An exhaust plenum runs along the back of a wet bench, above the deck. Its main intake is a grille in the front. This part closes the underside and takes in a share of the air from just above the deck, where heavy vapour gathers.

Seen from above, it fills a rectangle 1,110 mm long and 90 mm deep, between four upright polypropylene walls that it is joined to. Take the left front corner as datum. Cables run through the plenum 10 mm in from the left end and 12 mm in from the right, just above this part; leave 30 mm of solid floor beside each.

The whole plenum draws 840 m³/h. Give this intake 0.010 to 0.014 m² of free area, spread over the length, so that it takes about a quarter. Vapours are dilute ammonia and hydrogen peroxide. Nothing stands on it. We build 20 benches a year, with one in each.

A strip of 10 mm PP sheet, 1,110 x 90 mm, drops between the walls and welds to all four, in the same material.

The air enters through eight slots in a row, each 100 x 15 mm with round ends. One slot has 85 × 15 + 177 = 1,452 mm² of opening, so eight give 0.0116 m², in the middle of the range.

The slots sit at a 130 mm pitch. That leaves 30 mm bridges between them and 50 mm of solid floor at each end, which keeps the cables off the openings. Along the sides 37 mm of sheet remains, enough to weld without warping into a slot.

Round slot ends suit a router cutter, and the part is cut flat from one side.

CAD program (CadQuery, mm):

```python
"""Plenum floor. The origin is the middle of its underside, 555 mm right of the left front corner and 45 mm behind it."""

import cadquery as cq

WALL = 10  # polypropylene sheet
HALF = 600
INSIDE = HALF - WALL
BACK_Y = 880
PLENUM_Y = 780
COLUMN_X = -520
DECK_VENT = (100, 15, 130, 8)  # slots in the plenum's floor: length, width, pitch, count
PLENUM_FLOOR = (COLUMN_X, INSIDE, PLENUM_Y + WALL, BACK_Y)


def extent(span):
    return span[1] - span[0], span[3] - span[2]


length, width, pitch, count = DECK_VENT
floor = (
    cq.Workplane("XY")
    .rect(*extent(PLENUM_FLOOR))
    .rarray(pitch, 1, count, 1)
    .slot2D(length, width)
    .extrude(WALL)
)

result = floor
```
